The robot's cross shafts run in flange bearing units bolted to the outer faces of two steel beams. The beams are square tube, 30 mm with 1 mm walls, and are welded and painted. Each unit has an 8 mm thick flange and two M8 × 25 bolts with 1.6 mm washers, 35.5 mm either side of the shaft.

Design what the bolts hold in. The inside of the tube can't be reached once the frame is welded. A unit carries up to 1.3 kN across the shaft, with shocks on stairs, and must come off for service. We need eight a year.

A 1 mm wall holds less than one turn of an M8 thread, whose pitch is 1.25 mm, and no nut can be reached inside the tube. So the thread goes into a steel sleeve that passes right through the beam and is welded in.

It is 12 mm mild steel rod, sawn to the beam's 30 mm, so both ends lie level with the walls. Held in both walls, it spreads the bolt's load over the two and keeps the tube from being squeezed. The tapped end faces the bearing unit, and the weld round that end is ground flush, because the unit's flange sits on it.

The bolt reaches 25 − 8 − 1.6 = 15.4 mm into the sleeve, nearly twice its diameter. The thread is 20 mm deep, so the bolt never bottoms. The 6.8 mm tapping hole runs through the full length. Eight pieces need only a saw, a drill and a tap.

CAD program (OpenSCAD, mm):

```openscad
// Beam sleeve.

$fn = 96;

beam = [30, 1];
beam_sleeve_d = 12;  // welded through the beams, and tapped M8
beam_thread = 20;
eps = 0.01;

module ring(outside, bore, width) {
    difference() {
        cylinder(d = outside, h = width);
        translate([0, 0, -eps])
            cylinder(d = bore, h = width + 2 * eps);
    }
}

difference() {
    ring(beam_sleeve_d, 6.8, beam[0]);
    translate([0, 0, -eps])
        cylinder(r = 4, h = beam_thread + eps);  // M8
}
```
